Between a welding arm's forearm and its torch, this part tilts about one axis and holds the drive that spins the tool about another, square to it. It sits in a fork 60 mm wide. Measure from the crossing of the two axes. On one side the tilt gear's output face is 26 mm out, with a 36 mm pilot, four M3 threads on a 24 mm circle and two 3 mm dowels on the same circle. On the other a 20 x 32 x 7 mm ball bearing lies flush at 28 mm, and cables enter through its pin. The tool drive's flange, 58 mm across with four M3 screws on a 50 mm circle, seats 41 mm out along the tool axis. Its motor, 38 mm across, reaches back 11 mm past the crossing. Peak torques are 29 N m in tilt and 23 N m in spin. Spatter is close by. Yearly number: 30.

The motor has to lie across the tilt axis, because a longer wrist would cost torque at every joint behind it. So the part is a hollow drum with a short nose, both filled by the motor. It is sand-cast in A356 round a core, heat-treated to T6 and milled from three sides.

The drum is 60 mm in diameter and 56 mm wide, which leaves 2 mm to each side of the fork. Its 46 mm cavity takes the motor's rear end and the cables, and leaves walls of about 7 mm.

On the gear's side a 5 mm wall takes the screws and dowels, behind a pilot bore 2 mm deep. The screws' heads, 3 mm high, bear on the wall's inner face and clear the motor by only 0.2 mm. Sand casting can miss by 0.5 mm or more, so a face left as cast could keep the motor out. The core therefore stops 18 mm from the crossing, and the face is milled back to 21 mm over a 30 mm circle, through the bearing's hole. These 3 mm of stock are 1 mm more than in the motor's bore, as nothing holds the core at this end. Outside the circle, the motor's bore cuts the room it needs into the cast wall. On the other side a 9 mm wall holds the bearing in a press fit against a small lip.

The nose widens to 58 mm to match the drive's flange. Its 38 mm bore centres the motor, and four M3 threads 10 mm deep hold the drive.

The model, in build123d:

```python
"""Wrist."""

import math
from collections import namedtuple
from types import SimpleNamespace as Sizes
from build123d import *

CLEAR = {2: 2.4, 3: 3.4, 4: 4.5, 5: 5.5, 6: 6.6, 8: 9, 10: 11, 12: 13.5, 16: 17.5}
TIGHT = 0.02
STOCK = 2  # left on castings for machining
WRIST_L = 80
SMALL = Sizes(name="small", size=14, flange=58, rim=5, circle=50, screw=3, count=4, sunk=0, body=44, cup=38, out=30, length=29, disc=7,
              shell=38, stator=32, rotor=18, stack=20, bearing=(8, 16, 5), seal=(12, 3), collar=10, bore=0, nose=10, brake=30, brake_h=9, brake_circle=24, brake_screw=2, sleeve=0,
              torque=0.24, hold=0.25, press=0.08, ring=(16.7, 0.7, 1.4, 0.46), slide=1, pulley=22.9, belt=6, centres=150)
SHORT = Sizes(size=17, flange=64, rim=5, circle=57, screw=3, count=4, sunk=3, body=50, cup=45, out=36, out_circle=24, out_screw=3, dowel=(3, 8), length=18, disc=7)
PROUD = 4
SLIM_PIN = Sizes(bearing=(20, 32, 7), collar=23.5, spigot=33, reach=11, flange=48, rim=4, circle=41, screw=3, bore=14)
WRIST_R, WRIST_Z, J5_OUT, J5_WALL, NOSE_D = 30, 28, 26, 5, 58
J5_STOCK = 3  # left on the inner face of the gear's wall, where nothing holds the core
TOOL_H = 8
J6_SEAT = WRIST_L - TOOL_H - SMALL.length - SMALL.rim + PROUD - 1
LOW, HIGH = (Align.CENTER, Align.CENTER, Align.MIN), (Align.CENTER, Align.CENTER, Align.MAX)
Cut = namedtuple("Cut", "kind plane spots size depth")


def ring_of(diameter, count, start=None, at=(0, 0)):
    """Points on a bolt circle; the first lies half a pitch from x unless start says otherwise."""
    start = 180 / count if start is None else start
    return [(at[0] + diameter / 2 * math.cos(a), at[1] + diameter / 2 * math.sin(a)) for a in (math.radians(start + 360 * k / count) for k in range(count))]


def facing(way, at):
    """The plane at that coordinate which looks along way. Spots on it are given as (x, y), (x, z) or (y, z), through on()."""
    normal = Vector([(1 if way[0] == "+" else -1) * (way[1] == k) for k in "xyz"])
    return Plane(origin=[at * (way[1] == k) for k in "xyz"], x_dir=(0, 1, 0) if way[1] == "x" else (1, 0, 0), z_dir=normal)


def on(plane, spots):
    flip = sum(plane.y_dir)
    return [plane.location * Pos(a, b * flip) for a, b in spots]


def holes(plane, spots, d, depth):
    with Locations(*on(plane, spots)):
        Cylinder(d / 2, depth, align=HIGH, mode=Mode.SUBTRACT)


def bosses(plane, spots, d, height, mode=Mode.ADD):
    with Locations(*on(plane, spots)):
        Cylinder(d / 2, height, align=LOW, mode=mode)


def outline(corners, plane=Plane.XY):
    """A polygon; a corner with a third number is rounded by it."""
    flat = [c[:2] for c in corners]
    turn = sum(a[0] * b[1] - a[1] * b[0] for a, b in zip(flat, flat[1:] + flat[:1]))
    with BuildSketch(plane) as sketch:
        Polygon(*(flat if turn > 0 else flat[::-1]), align=None)
        for c in corners:
            if len(c) > 2:
                fillet(sketch.vertices().sort_by_distance((c[0], c[1], 0))[0], c[2])
    return sketch.sketch


def slots(spots, length, width, angle=0, plane=Plane.XY):
    with BuildSketch(plane) as sketch:
        with Locations(*spots):
            SlotOverall(length, width, rotation=angle)
    return sketch.sketch


def half_section(steps):
    """What a turned piece is revolved from: (diameter, z) all round; a third number chamfers that corner."""
    points, corners = [Vector(s[0] / 2, s[1]) for s in steps], []
    for k, (p, s) in enumerate(zip(points, steps)):
        corners += [p + (q - p).normalized() * s[2] for q in (points[k - 1], points[(k + 1) % len(points)])] if len(s) > 2 else [p]
    return outline([(p.X, p.Y) for p in corners], Plane.XZ)


def machine(cuts):
    """Takes the milled features off the part in hand: a "face" clears the rectangle size above its plane, the others go in from theirs."""
    for cut in cuts:
        if cut.kind == "face":
            a0, a1, b0, b1 = cut.size
            with Locations(*on(cut.plane, [((a0 + a1) / 2, (b0 + b1) / 2)])):
                Box(a1 - a0, b1 - b0, cut.depth, align=LOW, mode=Mode.SUBTRACT)
        elif cut.kind == "slot":
            extrude(slots(cut.spots, *cut.size, plane=cut.plane), -cut.depth, mode=Mode.SUBTRACT)
        else:
            holes(cut.plane, cut.spots, cut.size, cut.depth)


def dowels_of(circle, at=(0, 0)):
    return ring_of(circle, 2, 0, at)


def drum(r, z):
    """A barrel about z, with draft from its middle."""
    return revolve(half_section([(0, -z), (2 * r - z / 20, -z, 1.5), (2 * r, 0), (2 * r - z / 20, z, 1.5), (0, z)]), Axis.Z, mode=Mode.PRIVATE)


def output_seat(s, way, at, pilot, wall):
    """Pilot bore, screw holes and dowel holes for a reducer's output, whose face lies at that coordinate."""
    face = facing(way, at)
    return [Cut("bore", face.offset(pilot), [(0, 0)], s.out, pilot), Cut("hole", face, ring_of(s.out_circle, s.count), CLEAR[s.out_screw], wall),
            Cut("ream", face, dowels_of(s.out_circle), s.dowel[0] + TIGHT, wall)]


def bearing_seat(t, z):
    return [Cut("bore", facing("-z", -z), [(0, 0)], t.bearing[1] - TIGHT, t.bearing[2]), Cut("pocket", facing("-z", -z), [(0, 0)], t.bearing[1] - 2, t.bearing[2] + 4)]


def wrist_skin():
    with BuildPart() as p:
        add(drum(WRIST_R, WRIST_Z))
        with Locations(facing("+x", 0)):
            Cone(NOSE_D / 2 - 2, NOSE_D / 2, J6_SEAT + STOCK + 1, align=LOW)
        end = J6_SEAT + STOCK
        extrude(outline([(-40, -40), (end, -40), (end + 0.9, 0), (end, 40), (-40, 40)], Plane.XZ), 40, both=True, mode=Mode.INTERSECT)  # draft on the end
    return p.part


def wrist_core():
    with BuildPart() as p:
        bosses(facing("-z", J5_OUT - J5_WALL - J5_STOCK), [(0, 0)], 2 * WRIST_R - 14, J5_OUT - J5_WALL - J5_STOCK + WRIST_Z - 9)
        bosses(facing("-z", 0), [(0, 0)], SLIM_PIN.bearing[1] - 7, WRIST_Z + 1)
        bosses(facing("+x", 0), [(0, 0)], SMALL.shell - 2 * STOCK, J6_SEAT + STOCK + 1)
    return p.part


WRIST_CUTS = [Cut("pocket", facing("-z", J5_OUT - J5_WALL - J5_STOCK - 1), [(0, 0)], SLIM_PIN.bearing[1] - 2, J5_STOCK + 1),  # seat of the screws' heads, milled through the bearing's hole
              *output_seat(SHORT, "+z", J5_OUT, WRIST_Z - J5_OUT, J5_WALL), *bearing_seat(SLIM_PIN, WRIST_Z), Cut("face", facing("+x", J6_SEAT), [], (-32, 32, -32, 32), STOCK + 1),
              Cut("bore", facing("+x", J6_SEAT), [(0, 0)], SMALL.shell, 36), Cut("tap", facing("+x", J6_SEAT), ring_of(SMALL.circle, SMALL.count), SMALL.screw, 10)]
skin = wrist_skin()
core = wrist_core()
cuts = WRIST_CUTS

with BuildPart() as p:
    add(skin)
    add(core, mode=Mode.SUBTRACT)
    machine(cuts)

result = p.part
```
